- Job: closes the oil end of a measuring cylinder and lets a 28 mm chromed rod slide and turn through it.
- Datum: the barrel's end face. Depths run inward.
- Barrel: M80 x 2 thread, shoulder at 19 mm, lead-in cone to 23 mm, then a 72 mm bore.
- Piston hub: 48 mm across, 38 mm deep at rest. It must be caught after 6 mm of travel.
- Rod eye: its cone starts 16.5 mm outside the datum and may come 1 mm closer.
- Oil: 28.9 MPa, which pushes the cap out with 100 kN; half as much again at proof.
- The cylinder is filled and topped up through this end.
- Side loads on the rod; rain and grit outside. Seals should be stock sizes.
- 600 a year.

To catch the hub after 6 mm, the inner face must lie 32 mm deep, so a 13 mm spigot stands on the 19 mm threaded disc. I turn the cap from 42CrMo4 bar. Spigot, thread, bore and grooves are cut in one chucking, which keeps the rod true to the barrel.

From the oil outward, the bore holds a U-cup 28 x 38, a guide ring and a dust O-ring. The bore is 28.2 mm, so the guide ring takes the side load before steel touches the rod. The dust ring sits in a boss 10 mm long, which still leaves 5.5 mm to the eye with the rod pushed in.

Outside, a 3 mm O-ring lies in a groove 2.4 mm deep: 20% squeeze. The groove is 5.3 mm long and has room for a backup ring on the dry side. The M8 fill port is sunk 5.5 mm for its plug and seal, and two holes take a face spanner.

CAD program (FreeCAD, mm):

```python
"""Gland cap."""

import FreeCAD as App
import Part
from FreeCAD import Vector

ROD_D = 28
CAP_THREAD = (80, 2)  # seven turns engage, and take 40 MPa of shear at the rated pull
FILL_THREAD = (8, 1.25)
EDGE = 0.5  # broken edges
CAP_T = 19
BOSS_D, BOSS_L = 38, 10
SPIGOT_D, SPIGOT_L = 71.95, 13
GLAND_BORE = 28.2
HOLE_R, FILL_R = 31, 27.5  # from the axis to the spanner holes, and to the fill port
SPANNER_D, SPANNER_DEPTH = 5.2, 7  # for a face spanner with 5 mm pins
FILL_DRILL, FILL_TAP, FILL_SINK_D, FILL_SINK = 6.8, 17, 15, 5.5
SEAL_W = 5
SEAL_GROOVE = 8
GUIDE_DEPTH, GUIDE_GROOVE = 1.55, 5.6  # ISO 10766 sizes
DUST_GROOVE_D = 32.1
DUST_GROOVE = 3.15
O_GROOVE_D = 67.2
O_GROOVE = 5.3
O_GROOVE_AT, ROD_SEAL_AT, ROD_GUIDE_AT, DUST_AT = 2.5, 3, 26, 36  # from the gland cap's oil face


def annulus(bore, d, z, length):
    """A plain ring that stands on z, to cut a groove."""
    base = Vector(0, 0, z)
    return Part.makeCylinder(d / 2, length, base).cut(Part.makeCylinder(bore / 2, length, base))


def root(thread):
    """Diameter down to which an outside thread's ends are chamfered."""
    return thread[0] - 1.4 * thread[1]


def hole(d, depth, x, y):
    """A cylinder that goes down from z = 0, to cut a hole."""
    return Part.makeCylinder(d / 2, depth, Vector(x, y, -depth))


def end_edges(shape, bottom, top):
    """Edges of the end faces at the two heights."""
    return [
        e
        for f in shape.Faces
        if min(abs(f.CenterOfMass.z - bottom), abs(f.CenterOfMass.z - top)) < 1e-4
        for e in f.Edges
    ]


def cap_disc():
    """The threaded disc, with its outer face at z = 0."""
    disc = Part.makeCylinder(CAP_THREAD[0] / 2, CAP_T, Vector(0, 0, -CAP_T))
    disc = disc.makeChamfer((CAP_THREAD[0] - root(CAP_THREAD)) / 2, end_edges(disc, -CAP_T, 0))
    for x in (HOLE_R, -HOLE_R):
        disc = disc.cut(hole(SPANNER_D, SPANNER_DEPTH, x, 0))
    return disc


face = -CAP_T - SPIGOT_L
boss = Part.makeCylinder(BOSS_D / 2, BOSS_L)
spigot = Part.makeCylinder(SPIGOT_D / 2, SPIGOT_L, Vector(0, 0, face))
bore = Part.makeCylinder(GLAND_BORE / 2, SPIGOT_L + CAP_T + BOSS_L, Vector(0, 0, face))

cap = cap_disc().fuse(boss).fuse(spigot).cut(bore)
cap = cap.makeChamfer(EDGE, end_edges(cap, face, BOSS_L))
for groove in (
    annulus(O_GROOVE_D, SPIGOT_D, face + O_GROOVE_AT, O_GROOVE),
    annulus(ROD_D, ROD_D + 2 * SEAL_W, face + ROD_SEAL_AT, SEAL_GROOVE),
    annulus(ROD_D, ROD_D + 2 * GUIDE_DEPTH, face + ROD_GUIDE_AT, GUIDE_GROOVE),
    annulus(ROD_D, DUST_GROOVE_D, face + DUST_AT, DUST_GROOVE),
):
    cap = cap.cut(groove)

# fill port
for d, depth in ((FILL_DRILL, -face), (FILL_SINK_D, FILL_SINK), (FILL_THREAD[0], FILL_TAP)):
    cap = cap.cut(hole(d, depth, 0, FILL_R))

result = cap
Part.show(result)
```
